Behind the motor in a robot's wrist, a few thin lines turn back into the motor's hollow shaft. A cap closes this end. Datum: where the wrist's bend axis (y) crosses the motor's axis (z, forward).

- Seat: a flat face at z = -26 on a drum of 42 mm radius about y and 50 mm width. M3 threads at x = ±26, y = ±11.
- The wrist swings between two walls at y = ±26.5. Behind it the fork's root, with its plug, is 52 mm from the bend axis.
- Lines of 2, 2 and 3 mm, bundled, coil round the motor's tail, out to x = ±18 and y = 13.4, and the coil ends 4.6 mm behind the seat. From there they swing out to y = -18 and 10.5 mm behind the seat before they turn to the centre. Nothing may pinch them.
- The cap is seen close up and comes off whenever the lines are replaced.
- Two a year.

The cap carries nothing, and two a year are quickly printed in ABS, seat down.

It completes the drum: the same 42 mm radius and 50 mm width, with 3 mm rounded edges, cut off at x = ±32. A panel of 30 x 40 mm stands 1.5 mm higher on its back, which still leaves 8.5 mm to the fork's root.

The room inside is off centre because the lines are. It runs from y = -22 to y = 17 and is 42.4 mm wide. Under a 2.4 mm skin it is 13.6 mm deep in the middle, enough for the loop at 10.5 mm and half its bundle.

The screws stand outside that room, where the drum slopes away. On each side I cut a level step 3 mm above the seat, open toward the edge, so that the heads bear flat and a key reaches them straight.

The model, in CadQuery:

```python
"""Wrist cap."""

import cadquery as cq


def corners(u, v, at=(0, 0)):
    return [(at[0] + a * u, at[1] + b * v) for a, b in ((1, 1), (-1, 1), (-1, -1), (1, -1))]


def oblong(u0, u1, v0, v1, r):
    return (
        cq.Sketch()
        .push([((u0 + u1) / 2, (v0 + v1) / 2)])
        .rect(u1 - u0, v1 - v0)
        .reset()
        .vertices()
        .fillet(r)
    )


SKIN = 2.4
CLEAR = {2.5: 2.9, 3: 3.4, 4: 4.5, 5: 5.5, 6: 6.6, 8: 9, 10: 11}  # ISO 273 medium
LINK = 25  # half the drum's width
WRIST_R, WRIST_BACK, WRIST_CAP_HALF, WRIST_SCREWS = 42, -26, 32, corners(26, 11)
WRIST_LID, WRIST_LID_H, WRIST_RECESS = oblong(-15, 15, -20, 20, 3), 1.5, oblong(23, 45, -18, 18, 3)
WRIST_CAP_ROOM = oblong(-21.2, 21.2, -22, 17, 7)


def slab(outline, a, b):
    """An outline extruded from height a to b."""
    return cq.Workplane("XY", origin=(0, 0, a)).placeSketch(outline).extrude(b - a)


def drum(r, half):
    """A cylinder along y."""
    return cq.Workplane("XZ").circle(r).extrude(half, both=True)


room = slab(WRIST_CAP_ROOM, WRIST_BACK, -WRIST_R).intersect(drum(WRIST_R - SKIN, 30))
lid = slab(WRIST_LID, WRIST_BACK, -2 * WRIST_R).intersect(drum(WRIST_R + WRIST_LID_H, 30))
recess = slab(WRIST_RECESS, WRIST_BACK - 3, -WRIST_R)
screws = (
    cq.Workplane("XY", origin=(0, 0, WRIST_BACK))
    .pushPoints(WRIST_SCREWS)
    .circle(CLEAR[3] / 2)
    .extrude(-WRIST_R - WRIST_BACK)
)

cap = (
    drum(WRIST_R, LINK)
    .edges("%CIRCLE")
    .fillet(3)
    .intersect(
        cq.Workplane("XY", origin=(0, 0, WRIST_BACK))
        .rect(2 * WRIST_CAP_HALF, 60)
        .extrude(-2 * WRIST_R - WRIST_BACK)
    )
    .union(lid)
    .cut(room)
    .cut(screws)
    .cut(recess)
    .cut(recess.rotate((0, 0, 0), (0, 0, 1), 180))
)

result = cap
```
